A lift's platform stands on a riser that this cover must hide, and also stiffen against a 20 N sideways push on the load. Its datum is the middle of its top, which stays 0.5 mm under the platform. Inside the top lies a head plate 230 × 60.5 × 10 mm with 16 mm corners; below it runs a column 18 mm thick and 60 mm deep, centred at x = −39. Both offer a flush front face for M4 screws. An arm of the same thickness enters from behind, 217 to 278 mm below the top. A fixed flange lies 4.5 mm behind the head's rear edge, and the cover travels past it without touching. A cable clamp with M3 screws 19 mm apart sits inside the rear wall at x = 29.5, 265.5 mm down. 120 a year.

A cover that also braces has to be fastened along its whole length. I make it a sleeve of 1.5 mm 5052 sheet, 234 × 64 mm and 278 mm long, with 18 mm corners. Three M4 screws hold it to the head's front edge and five to the column, so the wide front wall acts as a web that resists sideways bending.

At 1.5 mm the rear wall still leaves 2.5 mm to the fixed flange. Thicker sheet would take that room or the head's.

The arm enters through a notch 22 mm wide and 70 mm high, open at the bottom, so the sleeve drops over the riser from above with 2 mm at each side of the arm. The seam runs down the rear wall in line with the notch, where the column stands close behind it. Laser cutting makes holes and notch in the flat, and bending forms the corners without a die of its own. Black paint finishes it.

The part in CadQuery (millimetres):

```python
"""Shroud."""

import cadquery as cq

CLEAR = {2.5: 2.9, 3: 3.4, 4: 4.5, 5: 5.5}

RAIL_X = -25
SHROUD_X, SHROUD_W, SHROUD_L, SHROUD_R = 14, 234, 278, 18
SHROUD_DEPTH, SHROUD_T, SHROUD_GAP, SHROUD_SEAM, NOTCH_W, NOTCH_L, NOTCH_R = 64, 1.5, 0.5, 0.2, 22, 70, 4
HEAD_T = 10
PLATFORM_Z = 12
RIBBON_X = 43.5
CLAMP_PITCH = 19
MOVING_CLAMP_Z = -254


def row(count, pitch):
    return [(k - (count - 1) / 2) * pitch for k in range(count)]


seam = RAIL_X - SHROUD_X
SHROUD_ON_HEAD = [(x, -HEAD_T / 2) for x in row(3, 88)]
SHROUD_ON_RISER = [(seam, z) for z in (-45, -105, -165, -225, -260)]
SHROUD_BOLTS = [(RIBBON_X - SHROUD_X + x, MOVING_CLAMP_Z - PLATFORM_Z + SHROUD_GAP) for x in row(2, CLAMP_PITCH)]

tube = (
    cq.Workplane("XY")
    .rect(SHROUD_W, SHROUD_DEPTH)
    .extrude(-SHROUD_L)
    .edges("|Z")
    .fillet(SHROUD_R)
    .faces("|Z")
    .shell(-SHROUD_T)
)

slit = (
    cq.Workplane("XY", origin=(seam, -SHROUD_DEPTH / 2, 0))
    .rect(SHROUD_SEAM, SHROUD_DEPTH)
    .extrude(-SHROUD_L)
)

# the riser's arm enters here
notch = (
    cq.Workplane("XZ")
    .center(seam, -SHROUD_L)
    .rect(NOTCH_W, 2 * NOTCH_L)
    .extrude(SHROUD_DEPTH)
    .edges("|Y")
    .fillet(NOTCH_R)
)

shroud_screws = (
    cq.Workplane("XZ", origin=(0, SHROUD_DEPTH / 2, 0))
    .pushPoints(SHROUD_ON_HEAD + SHROUD_ON_RISER)
    .circle(CLEAR[4] / 2)
    .extrude(SHROUD_T)
)

clamp_bolts = (
    cq.Workplane("XZ", origin=(0, -SHROUD_DEPTH / 2, 0))
    .pushPoints(SHROUD_BOLTS)
    .circle(CLEAR[3] / 2)
    .extrude(-SHROUD_T)
)

result = tube.cut(slit).cut(notch).cut(shroud_screws).cut(clamp_bolts)
```
